- Long side member of a welded ground frame under an outdoor animated figure. Left and right are alike.
- Datum: the frame's front face. The frame is 1300 mm long and 640 mm wide outside.
- Front and rear members, 40 mm wide and 60 mm high, with ends mitred at 45°, meet this one at the corners, flush on all faces.
- A cross member of the same outside section butts against its inner face, centred 440 mm from the datum. In high wind it brings about 1.2 kN vertically and 48 N m.
- M10 ground anchors stand 100 and 1200 mm from the datum, on the member's centreline. Each may pull with 1 kN.
- Stands in rain on uneven ground. The whole figure should stay light enough to carry.
- 40 a year.

The neighbours fix a 40 × 60 outside section, so the wall is what I choose. Rectangular S235 tube, sawn and welded, suits a straight member.

Taken as a beam between its anchors, the rail sees 1200 N × 0.34 × 0.76 / 1.10 = 282 N m. The cross member's 48 N m adds at most 48 × 0.76 / 1.10 = 33 N m, if all of it bends the rail: 315 N m together. With a 1.2 mm wall the section modulus is about 3.9 cm³, which gives 81 MPa against 235. This load asks for no thicker wall.

Both ends are mitred at 45°, so the tube's open ends close against the front and rear members and the corners weld flush. The long side measures 1300 mm.

Two 11 mm holes, 1100 mm apart, pass through top and bottom walls and clear the M10 anchors. Thin walls dent under a small nut, so the anchors need wide washers and nuts run only snug. These must be lock nuts, as a snug plain nut works loose when the figure moves. The rail is painted with the welded frame.

The model, in build123d:

```python
"""Side rail.

x runs along the rail and z points up. The origin is the middle of the rail, 650 mm behind the frame's front face.
"""

from build123d import *

SIDES = (1, -1)  # the rail's two ends
BASE_L = 1300
RAIL_W, RAIL_H = 40, 60
SIDE_TUBE = (1.2, 3)
ANCHOR, ANCHORS_APART = 10, 1100  # a hole for an M10 ground anchor near each end of a side rail
CLEAR = {3: 3.4, 4: 4.5, 5: 5.5, 6: 6.6, 8: 9, 10: 11}


def square_tube(w, h, wall, r, start, end):
    """Along x; w lies along y."""
    with BuildPart() as tube:
        with BuildSketch(Plane.YZ.offset(start)):
            RectangleRounded(w, h, r)
            RectangleRounded(w - 2 * wall, h - 2 * wall, max(r - wall, 0.5), mode=Mode.SUBTRACT)
        extrude(amount=end - start)
    return tube.part


def mitred_rail(length, wall, r):
    """Its outer side lies toward +y."""
    middle = (length - RAIL_W) / 2
    with BuildPart() as rail:
        add(square_tube(RAIL_W, RAIL_H, wall, r, -length / 2 - 1, length / 2 + 1))
        for side in SIDES:
            split(bisect_by=Plane((side * middle, 0, 0), z_dir=(-side, 1, 0)))
    return rail.part


def anchor_holes():
    return [Vector(end * ANCHORS_APART / 2, 0) for end in SIDES]


def bore(points, d):
    """Holes along z, through both walls of the tube that is being built."""
    with Locations(*points):
        Cylinder(d / 2, 200, mode=Mode.SUBTRACT)


with BuildPart() as rail:
    add(mitred_rail(BASE_L, *SIDE_TUBE))
    bore(anchor_holes(), CLEAR[ANCHOR])

result = rail.part
```
